Two moulding bays stand side by side under one guard. Someone working in one must not be able to reach across into the other while its mould closes, yet should see both.

Measured from the door plane to the rear, and up from the table:
- The front post has a slot 8.2 mm wide, open to the rear at 40 mm and 12 mm deep.
- The rear pane's face is at 500 mm.
- The guard's front and rear rails have their undersides at 596 mm. The roof pane between them is at 631 mm.
- Brackets with M6 screws stand at (130, 22), (470, 22) and (480, 574).

Warm air, spatter of hot polyamide, wiping with cleaner. It must come out to the rear. 60 a year.

Clear polycarbonate is the natural sheet here: it doesn't shatter when struck, and both bays stay in view. At 5 mm it stands up by itself between three brackets and the slot.

The sheet is a plain rectangle, 466 x 592 mm, routed with 5 mm corners. Its front edge enters the slot by 8 mm and stops 4 mm short of the bottom. The slot holds the whole front edge without a screw, and the sheet can grow with warmth. There are 2 mm left at the table, the rails and the rear pane.

The brackets' three holes are 7 mm for M6, again for growth.

Staying under the rails leaves a 37 mm gap below the roof pane. Filling it would need notches round both rails, and the sheet could no longer slide out straight to the rear. But the gap can't stay open. It is 420 mm long, and an arm can pass through it. ISO 13857 asks for 850 mm between a slot 30 to 40 mm wide and the danger; the next bay's open mould begins 240 mm to the side and 381 mm lower, about 450 mm away. So the sheet alone would fail to keep the bays apart.

That is why the sheet has two more 7 mm holes, at (150, 580) and (350, 580). They take a strip of the same 5 mm sheet, 416 x 60 mm, screwed to its face between the rails, from 569 to 629 mm above the table. It leaves 2 mm at the rails and the roof pane. The strip is a piece of its own, asked of the guard's designer, with holes to match and two M6 x 20 screws with washers and nuts. The machine must not run without it. With the strip taken off first, the sheet still slides out straight to the rear.

The part in CadQuery (millimetres):

```python
"""Partition."""

import cadquery as cq

PROFILE = 40
GUARD_H = 636
GUARD_D = 500
GUARD_Y = (PROFILE / 2, GUARD_D - PROFILE / 2)
GUSSET_HOLE = 22
PANE_T = 5
PARTITION_Y, PARTITION_Z, PARTITION_STAY_Y = (PROFILE - 8, GUARD_D - 2), (2, GUARD_H - PROFILE - 2), (130, 470)

PARTITION_SCREWS = [*[(y, GUSSET_HOLE) for y in PARTITION_STAY_Y], (GUARD_Y[1], GUARD_H - PROFILE - GUSSET_HOLE)]
STRIP_SCREWS = [(y, GUARD_H - PROFILE - 16) for y in (150, 350)]  # for the strip that closes the gap under the roof pane


def make_partition():
    """x runs to the rear from the doors, y up from the table."""
    (front, rear), (low, high) = PARTITION_Y, PARTITION_Z
    return (
        cq.Workplane("XY")
        .moveTo((front + rear) / 2, (low + high) / 2)
        .rect(rear - front, high - low)
        .extrude(PANE_T)
        .edges("|Z")
        .fillet(5)
        .faces(">Z")
        .workplane(origin=(0, 0, PANE_T))
        .pushPoints(PARTITION_SCREWS + STRIP_SCREWS)
        .hole(7)
    )


result = make_partition()
```
